The thigh of a wearable lifting suit swings on this hinge pin at the hip. Ten are needed a year.

Datum: the hinge's centre plane.

- The thigh's eye is 26 mm wide with a 15 mm bore. A bearing of 15 × 35 × 15.9 mm stands against each face, with an inner ring 20.4 mm across.
- The pin must clamp both inner rings against the eye and turn with the thigh.
- On the wearer's side a screwed cap closes the joint. It has a 20 mm head and an M8 thread that reaches 15 mm in from under the head.
- On the outer side an angle sensor reads a magnet in a hexagon plug, 8 mm across flats and 6 mm deep. The plug's seat must lie 32.9 mm from the centre plane, in a recess 21 mm across.
- Standing on one foot loads each bearing with up to 4 kN.
- The suit is worn outdoors, in salt air.

Each bearing's load acts about 8 mm outside the eye, so the pin bends with 4,000 × 7.95 = 32 N m at the eye's face. With the tapped hole for the cap reaching past that section, a 15 mm pin sees about 105 MPa. Quenched and tempered 42CrMo4 carries this easily. I turn it from bar and zinc-plate it against the salt.

The shank is 14.99 mm over the zinc, a close slide in the bearings; for a layer of 8 µm I turn it to 14.974 mm. It is 57 mm long, while eye and bearings together measure 57.8 mm. The 0.8 mm difference makes sure that the cap presses on the bearing ring and never bottoms on the pin.

The head is 20 mm across, so it bears on the inner ring alone, and 4 mm high, which puts its face 32.9 mm out. Its broached 8 mm hexagon holds the key during assembly and the magnet plug afterwards. The other end is tapped M8, 16 mm deep, to take the whole of the cap's thread.

CAD program (OpenSCAD, mm):

```openscad
// Flexion pin. z = 0 is the underside of the head, 28.9 mm outside the hinge's centre plane; z points outward, away from the wearer.

$fn = 96;
eps = 0.01;

PITCH = 1.25;     // M8
TAP_DRILL = 6.8;
DRILL_POINT = 140;
FLEXION_BEARING = [15, 20.4, 35, 15.9];
CHEEK_IN = 13;
PIN_SOCKET = [8, 6];  // across flats and depth
PIN_HEAD = [20, 0, 4];  // diameter, from, to
FLEXION_GRIP = 2 * (CHEEK_IN + FLEXION_BEARING[3]);
CAP_THREAD = 16;
CAP_D = 8;  // the cap that screws into the pin's far end
SHANK = [14.99, 0.8 - FLEXION_GRIP, 0];
LEAD = 0.4;

function point(d) = d / 2 / tan(DRILL_POINT / 2);

// A blind hole up from z = 0, ending in the drill's point.
module hole(d, depth) {
    rotate_extrude()
        polygon([
            [0, -eps], [d / 2, -eps],
            [d / 2, depth], [0, depth + point(d)]
        ]);
}

// Blind threads, with the tap drill's run-out below them.
module tapped(m, depth) {
    translate([0, 0, -eps])
        cylinder(d = m, h = depth + eps);
    hole(TAP_DRILL, depth + 1.6 * PITCH);
}

// The shank and head, with their outside corners broken.
module turned() {
    shank = SHANK[0] / 2;
    head = PIN_HEAD[0] / 2;
    bottom = SHANK[1];
    top = PIN_HEAD[2];
    rotate_extrude()
        polygon([
            [0, bottom],
            [shank - LEAD, bottom], [shank, bottom + LEAD],
            [shank, 0],
            [head - LEAD, 0], [head, LEAD],
            [head, top - LEAD], [head - LEAD, top],
            [0, top]
        ]);
}

module hexagon(flats, h) {
    cylinder(d = flats / cos(30), h = h, $fn = 6);
}

// A hexagon socket down from z = 0, with a drilled hole below it.
module socket(flats, depth) {
    translate([0, 0, -depth])
        hexagon(flats, depth + eps);
    // half a facet round, to lie within the flats
    rotate([0, 0, 180 / $fn])
        mirror([0, 0, 1])
            translate([0, 0, eps])
                hole(flats, depth + 1.5 - eps);
}

difference() {
    turned();
    translate([0, 0, PIN_HEAD[2]])
        socket(PIN_SOCKET[0], PIN_SOCKET[1]);
    translate([0, 0, SHANK[1]])
        tapped(CAP_D, CAP_THREAD);
}
```
